Design the end plate that joins a plotter's gantry beam to its guide carriage and carries two belt idlers, one shape for left and right. The datum is the carriage's centre, with distances inward and rearward. A 4 mm filler lies between carriage and plate. M3 screws reach the carriage on a 20 mm square, the beam at 20 and 32 mm inward, and a spacer stack at 32 mm inward, 21 mm to front and rear. The idlers turn on M4 screws at (0, 3.4) and (17.5, -11). One belt runs 14 mm and the other 26 mm above the carriage, each at up to 40 N and turning through 90 degrees. The higher idler stands on a hexagon post 6 mm across flats. Keep within 39 mm inward and 33 mm rearward. We build 600 a year.

The high idler decides this plate. Its belt gives 40 × 1.414 = 57 N, about 19 mm above the plate's top. To keep the 6 mm post from rocking on its edge, the screw must clamp with 57 × 19 / 3 = 360 N. A tapped M4 hole in 3 mm 5052-H32 has four turns of thread, enough for that, and no nut has to fit above the carriage.

The outline is 67 × 62 mm: 29 mm outboard, 38 mm inward and 31 mm to front and rear, inside both limits. Clearance holes of 3.4 mm take the carriage, beam and stack screws.

Every hole goes straight through, so the plate is turned over for the other side and one cut shape makes both hands. The laser also cuts two tie slots, a 7 mm hole and some small holes at no extra set-up. The two idler holes are then tapped and the plate is anodised black.

CAD program (OpenSCAD, mm):

```openscad
// Gantry plate. As it lies on the left; the right one is turned over.

$fn = 96;

SHEET = 3.04;
CLEAR_M3 = 3.4;  // clearance hole
SIDES = [-1, 1];  // left, right
GUIDE_ALONG = 20;
GUIDE_ACROSS = 20;
BELT_BACK = 0.38;
BELT_TIP = 1;
SMALL_BEARING_D = 13;  // F624ZZ
// pitch radii of the belt on the idlers
ON_BACK = SMALL_BEARING_D / 2 + BELT_BACK;
ON_TEETH = SMALL_BEARING_D / 2 + BELT_TIP;
END_OUT = 29;
END_IN = 38;
END_W = 62;
END_R = 5;
BELT_LINE = -3.5;  // where the belts cross the gantry
OUTER_IDLER = [0, BELT_LINE + ON_BACK];
INNER_IDLER = [17.5, BELT_LINE - ON_TEETH];  // its standoff clears the block screw at any angle; the belt's length stays within 0.02 over the travel
IDLER_D = 4;  // tapped M4
BLOCK_HOLES = [for (i = SIDES, k = SIDES) [i * GUIDE_ACROSS / 2, k * GUIDE_ALONG / 2]];
BEAM_HOLES = [[20, 0], [32, 0]];
STACK_HOLES = [for (k = SIDES) [32, k * 21]];
SPARE_HOLES = [for (k = SIDES) [20, k * 25]];
SPARE_D = 4;
TAB_HOLE = [-20, 0];
TAB_D = 7;
TAB_PINHOLES = [for (x = [-25.5, -17.5], k = SIDES) [x, k * 26]];
PINHOLE_D = 2.5;
TIE_SLOTS = [for (k = SIDES) [0, k * 24]];
TIE_SLOT = [9, 2.5];

// A rounded rectangle by its four edges.
module outline(x0, x1, y0, y1, radius) {
    translate([x0 + radius, y0 + radius])
        offset(r = radius)
            square([x1 - x0 - 2 * radius, y1 - y0 - 2 * radius]);
}

module circles(d, places) {
    for (p = places)
        translate(p) circle(d = d);
}

// A slot along x by its overall length and width.
module slot(size) {
    hull()
        for (i = SIDES)
            translate([i * (size[0] - size[1]) / 2, 0]) circle(d = size[1]);
}

// What the gantry plate and the 4 mm filler under it have in common.
module gantry_end() {
    difference() {
        outline(-END_OUT, END_IN, -END_W / 2, END_W / 2, END_R);
        circles(CLEAR_M3, concat(BLOCK_HOLES, BEAM_HOLES, STACK_HOLES));
        circles(SPARE_D, SPARE_HOLES);
        circles(TAB_D, [TAB_HOLE]);
    }
}

module plate() {
    linear_extrude(SHEET)
        difference() {
            gantry_end();
            circles(IDLER_D, [OUTER_IDLER, INNER_IDLER]);
            circles(PINHOLE_D, TAB_PINHOLES);
            for (p = TIE_SLOTS)
                translate(p) slot(TIE_SLOT);
        }
}

plate();
```
